A steel tank lid of 3.8 kg lies on a sponge gasket that sticks after a year in oil mist. Give it something to pull on.

The handle stands on the lid's flat top, 2.28 thick, and mustn't need holes, since the lid has to stay oil-tight. There is about 260 of room above the tank, and hands and lid need it, so keep the handle low. Fingers of one hand, perhaps oily, must get under it.

Reckon with a pull of 200 N to break the gasket loose. The lid and handle are painted together. We need 120 a year.

A round bar bent into a low U, with both ends welded to the lid, needs no holes and no loose parts.

The bar's axis is 30 above the lid, which leaves about 27 underneath. A large finger is about 20 thick at its middle joint, so it goes right under. An axis at 18 would leave only about 15: only the tips would go under, and oily tips slip off at 200 N. The top is at 33, still low in 260 of room. The feet are 84 apart on centres, which gives 78 clear, enough for three fingers.

The bar is 6.35 in diameter, in S235. As a plain beam across its feet, 200 N in the middle gives 4.2 Nm, and 4,200 / 25 = 167 MPa. The welded legs hold the ends, so the true figure is lower.

Both bends have a centre-line radius of 8, which leaves 68 straight for the hand. The ends are cut square to stand on the sheet for a weld all round.

The model, in FreeCAD:

```python
"""Lid handle."""

import math

import FreeCAD as App
import Part
from FreeCAD import Vector

HANDLE_D = 6.35
HANDLE_L = 84
HANDLE_H = 30  # to the bar's axis; a large finger goes under it
r = 8

x = HANDLE_L / 2
k = r * (1 - math.sqrt(0.5))  # from the corner to the middle of the bend, in x and z

path = Part.Wire([
    Part.makeLine(Vector(x, 0, 0), Vector(x, 0, HANDLE_H - r)),
    Part.Arc(
        Vector(x, 0, HANDLE_H - r),
        Vector(x - k, 0, HANDLE_H - k),
        Vector(x - r, 0, HANDLE_H),
    ).toShape(),
    Part.makeLine(Vector(x - r, 0, HANDLE_H), Vector(-x + r, 0, HANDLE_H)),
    Part.Arc(
        Vector(-x + r, 0, HANDLE_H),
        Vector(-x + k, 0, HANDLE_H - k),
        Vector(-x, 0, HANDLE_H - r),
    ).toShape(),
    Part.makeLine(Vector(-x, 0, HANDLE_H - r), Vector(-x, 0, 0)),
])
profile = Part.Wire([Part.makeCircle(HANDLE_D / 2, Vector(x, 0, 0), Vector(0, 0, 1))])

result = path.makePipeShell([profile], True, False)
Part.show(result)
```
